In a robot's wrist, a hollow gear takes 23 N·m, 50 at peak, from a drive tube at up to 2,200 rpm and turns it through 90° into an equal gear of 26 teeth, module 4, 16 mm face and 20° pressure angle. Distances run along its axis from the point where both gears' axes cross. Outside it runs in two bearings of 60 x 85 x 13 mm at 66 and 140 mm and a 60 mm lip seal at 160 to 168 mm. A second, smaller shaft turns within it, on bearings of 30 x 47 x 9 mm at 50 mm and 25 x 42 x 9 mm at 107 mm, with a 25 x 37 x 7 mm seal behind them. The drive tube ends at 128 mm with 41 involute spline teeth of module 0.8. The wrist is greased, and 400 sets a year are built.

The gear has to be a bearing housing as well, and that sets its size far more than the torque does. At the mean tooth radius of 46 mm, 50 N·m makes 1.1 kN, little for a module 4 tooth 16 mm wide.

The teeth sit on a 68 mm collar, which stops against the first outer bearing. Behind it a 60 mm journal runs on to 172 mm through both bearings and the seal. A circlip groove behind the second bearing holds the gear endwise.

The bore steps down from the front: 47 mm for the first inner bearing, 44 for clearance, 42 for the second, 37 for the seal, then the spline. The smaller shaft's parts can therefore all go in from the toothed end. At the 44 mm bore the journal keeps an 8 mm wall.

16MnCr5 is turned, the teeth are milled, the spline is broached and the piece is case-hardened. Journal and bearing seats are ground last, which takes out their distortion. The teeth and the spline are not ground and keep theirs. So the bores are ground with the gear held by its teeth, the journal is ground true to the bores, and the spline is gauged after hardening.

Two details serve the seal and the grinding wheel. The journal's rear end tapers from 60 down to 56 mm over the last 3.5 mm, and the taper starts 0.5 mm behind the seal. A plain 0.5 mm chamfer would come down only to 59 mm, and the seal's lip could fold on it as it is pushed over. The 47 mm seat ends in a relief 2 mm wide and 0.3 mm deep, turned before hardening. A grinding wheel can't clean out a square corner there, and the bearing's own corner clears only 0.3 mm. The seat still lies under 7 of the bearing's 9 mm.

The part in FreeCAD (millimetres):

```python
"""J5 tube bevel."""

import math
import FreeCAD as App
import Part
from FreeCAD import Vector

Z = Vector(0, 0, 1)
ORIGIN = Vector(0, 0, 0)
EDGE = 0.5  # chamfer of turned edges and milled rims
LIGHT_JOURNAL, LIGHT_SEAT, FREE_SEAT = 0.008, -0.004, 0.008  # k5, K6 and H6: the wrist's thin C3 bearings keep their clearance
PRESSURE_ANGLE = 20
BEVEL_BACKLASH = 0.08
SPLINE_MODULE = 0.8
J5_SHAFT_TEETH, J5_SHAFT_FRONT = 41, 128  # teeth of its splines, front end behind the wrist centre
SLEEVE_FROM = 66
J5_HUB_END = 172
J5_REAR_BEARING = 140
J6_FRONT_BEARING = 50
BEVEL_MODULE = 4
J5_BEVEL = (26, 16)
B6906 = (30, 47, 9)
B6905 = (25, 42, 9)
B6912 = (60, 85, 13)
J6_HUB_SEAL = (25, 37, 7)
SEAL_GAP = 2  # between a seal and its bearing
SEAM = 26 * 360 / J5_SHAFT_TEETH  # turned faces start here, in a tooth gap of both the gear and the hub spline


def turned(points):
    """An outline of (diameter, height) points, revolved about the axis."""
    corners = [Vector(d / 2, 0, z) for d, z in points]
    half = Part.Face(Part.makePolygon(corners + corners[:1]))
    return half.revolve(ORIGIN, Z, 360).rotated(ORIGIN, Z, SEAM)


def contour(steps, side):
    """The (diameter, height) points of turned steps, outside (1) or inside (-1), with chamfered edges."""
    points, cut = [], 2 * side * EDGE
    for k, (d, start, end) in enumerate(steps):
        lead = k == 0 or side * (d - steps[k - 1][0]) > 2.5 * EDGE
        tail = k == len(steps) - 1 or side * (d - steps[k + 1][0]) > 2.5 * EDGE
        points += [(d - cut, start), (d, start + EDGE)] if lead else [(d, start)]
        points += [(d, end - EDGE), (d - cut, end)] if tail else [(d, end)]
    return points


HUB_GROOVE = (57, J5_REAR_BEARING + B6912[2], 2.15)  # DIN 471 60 x 2


def groove(d, start, width):
    return turned([(d, start), (d + 8, start), (d + 8, start + width), (d, start + width)])


def half_gap(module, teeth, radius, backlash):
    """Half the angle between two involute teeth at a radius."""
    pitch_r, pressure = module * teeth / 2, math.radians(PRESSURE_ANGLE)
    roll = math.acos(min(1, pitch_r * math.cos(pressure) / radius))
    return math.pi / 2 / teeth + backlash / 2 / pitch_r - (math.tan(pressure) - pressure) + math.tan(roll) - roll


def spline_outline(teeth):
    radii = [SPLINE_MODULE * (teeth / 2 + height) for height in (-0.6, -0.1, 0.5, 1.2)]
    flanks = [(r, side * half_gap(SPLINE_MODULE, teeth, r, 0)) for side in (-1, 1) for r in radii[::side]]
    points = []
    for k in range(teeth):
        for r, turn in flanks:
            a = (k + 0.5) * math.tau / teeth + turn
            points.append((r * math.cos(a), r * math.sin(a)))
    return points


def hub_spline(teeth, start, end):
    corners = [Vector(x, y, start) for x, y in spline_outline(teeth)]
    return Part.Face(Part.makePolygon(corners + corners[:1])).extrude(Z * (end - start))


# A straight bevel gear at 45 degrees, its apex at the origin
TEETH, FACE = J5_BEVEL
CONE = BEVEL_MODULE * TEETH / math.sqrt(2)
TOE = 1 - FACE / CONE


def heel(height, angle=0.0):
    """A point of the back cone, so many modules above the pitch line."""
    radius = CONE + height * BEVEL_MODULE
    x = radius * math.cos(angle) / math.sqrt(2)
    return Vector(x, radius * math.sin(angle), CONE * math.sqrt(2) - x)


def flank(side):
    foot = CONE * (math.cos(math.radians(PRESSURE_ANGLE)) - 1) / BEVEL_MODULE
    return [heel(h, side * half_gap(BEVEL_MODULE, TEETH * math.sqrt(2), CONE + h * BEVEL_MODULE, BEVEL_BACKLASH))
            for h in (max(foot, -0.75), 0.15, 1.15)]


def steps(rows, start):
    """Steps of (diameter, from, to) out of steps of (diameter, to)."""
    starts = [start] + [end for _, end in rows]
    return [(d, a, b) for (d, b), a in zip(rows, starts)]


def mitre_gear(hub, bore):
    """hub and bore: steps of (diameter, to)."""
    tip, back = heel(1), heel(-2)
    outer = [(2 * tip.x * TOE, tip.z * TOE), (2 * tip.x, tip.z), (2 * back.x, back.z), (hub[0][0], back.z)]
    outer += contour(steps(hub, back.z), 1)[2:]
    inner = [(2 * tip.x * TOE - 1, tip.z * TOE), (2 * back.x * TOE - 1, back.z * TOE)]
    inner += contour(steps(bore, back.z * TOE), -1)

    left, right, root = flank(1), flank(-1), heel(-1.25)
    sections = []
    for size in (TOE - 0.06, 1.06):
        a, b = [p * size for p in left], [p * size for p in right]
        sections.append(Part.Wire([
            Part.Arc(a[2], a[1], a[0]).toShape(),
            Part.Arc(a[0], root * size, b[0]).toShape(),
            Part.Arc(b[0], b[1], b[2]).toShape(),
            Part.LineSegment(b[2], a[2]).toShape(),
        ]))
    gap = Part.makeLoft(sections, True, True)
    gaps = [gap.rotated(ORIGIN, Z, (k + 0.5) * 360 / TEETH) for k in range(TEETH)]
    return turned(outer + inner[::-1]).cut(gaps)


SEAL_TAPER = [(56, J5_HUB_END), (64, J5_HUB_END - 7), (64, J5_HUB_END)]  # takes the journal's last 3.5 mm from 60 down to 56, for the seal's lip
RELIEF_W, RELIEF_DEEP = 2, 0.3  # where the grinding wheel runs out, at the front bearing's shoulder
J5_SPLINE_FROM = J5_SHAFT_FRONT - 3
J6_SHOULDER, J6_REAR_BEARING = J6_FRONT_BEARING + B6906[2], J5_SPLINE_FROM - J6_HUB_SEAL[2] - SEAL_GAP - B6905[2]  # the front bearing takes the thrust
SPLINE_BORE = round(SPLINE_MODULE * (J5_SHAFT_TEETH - 1.5), 1)  # the splined hub's bore before it is broached

gear = mitre_gear([(68, SLEEVE_FROM), (B6912[0] + LIGHT_JOURNAL, J5_HUB_END)],
                  [(B6906[1] + LIGHT_SEAT, J6_SHOULDER - RELIEF_W), (B6906[1] + 2 * RELIEF_DEEP, J6_SHOULDER),
                   (44, J6_REAR_BEARING - 1), (B6905[1] + FREE_SEAT, J5_SPLINE_FROM - J6_HUB_SEAL[2] - 1),
                   (J6_HUB_SEAL[1], J5_SPLINE_FROM), (SPLINE_BORE, J5_HUB_END)])
gear = gear.cut(groove(*HUB_GROOVE))
gear = gear.cut(turned(SEAL_TAPER))
gear = gear.cut(hub_spline(J5_SHAFT_TEETH, J5_SPLINE_FROM, J5_HUB_END))

result = gear
Part.show(result)
```
